A robot's brush arm pivots on a cross shaft above a milled block. One of these parts on each side holds the shaft.

- Shaft: just under 8 mm in diameter, fixed, with its axis 13 mm above the seat on the block.
- Seat: flat, 36.4 mm long between two shoulders 3 mm high.
- Two M4 screws come up through the block, 10 mm ahead of and behind the shaft's axis and 20.2 mm from the arm's middle plane. They reach 8 mm above the seat.
- Sideways room: from the arm's bush flange, 16 mm from the middle plane, to the block's edge at 29.5 mm.
- Load: the lift pushes the arm up ahead of the pivot, through rollers in a slot that slopes with the arm, at up to 39 degrees. So the shaft pulls upward and backward on each part, with up to 250 N upward and 250 x tan 39 = 200 N backward if the lift jams.
- Yearly need: 300, the same piece for left and right.

The load is a pull upward and backward, close above the seat, so the part is a short lug held down from below. The front screw carries the most, 250 / 2 + 200 x 13 / 20 = 255 N, under a tenth of what an M4 screw holds. It is laser cut from 8 mm aluminium plate, and one jig serves to ream the pivot and tap the foot.

The thickness comes from the M4 threads in the lower edge, which leave 2 mm of metal on each side. They lie in the middle of the plate, so the piece is symmetrical and fits either side. The threads are 10 mm deep, 2 mm more than the screws reach, and pass beside the pivot's bore.

The foot is 36 mm long and drops between the seat's shoulders with 0.4 mm of play. Between them so thin a foot can still twist by 3 degrees, so the shaft goes through both parts before their screws are tightened, and lines them up. The top is a half circle of 18 mm radius round the shaft. The two pulls together make 320 N, at which the shaft presses on its 8 mm bore with 320 / (8 x 8) = 5 MPa.

The part in CadQuery (millimetres):

```python
"""Arm support. The pivot is its z axis, and its foot lies toward -y."""

import cadquery as cq

RIGHT, LEFT = -1, 1
SIDES = (RIGHT, LEFT)
PITCH = {2.5: 0.45, 3: 0.5, 4: 0.7, 5: 0.8, 6: 1.0, 8: 1.25}  # metric coarse threads
DECK_Z = 74
BLOCK_H = 28
PIVOT_Z = 112
SUPPORT_R = 18
SUPPORT_T = 8
SUPPORT_SINK = 3
SUPPORT_SCREW_X = 10
PIVOT_D = 8
SUPPORT_H = PIVOT_Z - (DECK_Z + BLOCK_H - SUPPORT_SINK)


def tap_drill_depth(d, depth):
    return depth + 3 * PITCH[d]


def tapped(d, depth):
    """A blind thread that runs down from z = 0, with its tapping drill beyond it."""
    core, end = (d - PITCH[d]) / 2, tap_drill_depth(d, depth)
    return (
        cq.Workplane("XZ")
        .polyline([(0, 0), (d / 2, 0), (d / 2, -depth), (core, -depth), (core, -end), (0, -end - 0.6 * core)])
        .close()
        .revolve(360, (0, 0), (0, 1))
        .val()
    )


SUPPORT_THREAD_L = 10

thread = tapped(4, SUPPORT_THREAD_L)
threads = (
    cq.Workplane("XZ", origin=(0, -SUPPORT_H, SUPPORT_T / 2))
    .pushPoints([(s * SUPPORT_SCREW_X, 0) for s in SIDES])
    .eachpoint(lambda loc: thread.moved(loc), useLocalCoordinates=True)
)

support = (
    cq.Workplane("XY")
    .moveTo(-SUPPORT_R, -SUPPORT_H)
    .lineTo(SUPPORT_R, -SUPPORT_H)
    .lineTo(SUPPORT_R, 0)
    .threePointArc((0, SUPPORT_R), (-SUPPORT_R, 0))
    .close()
    .moveTo(0, 0)
    .circle(PIVOT_D / 2)
    .extrude(SUPPORT_T)
    .cut(threads)
)

result = support
```
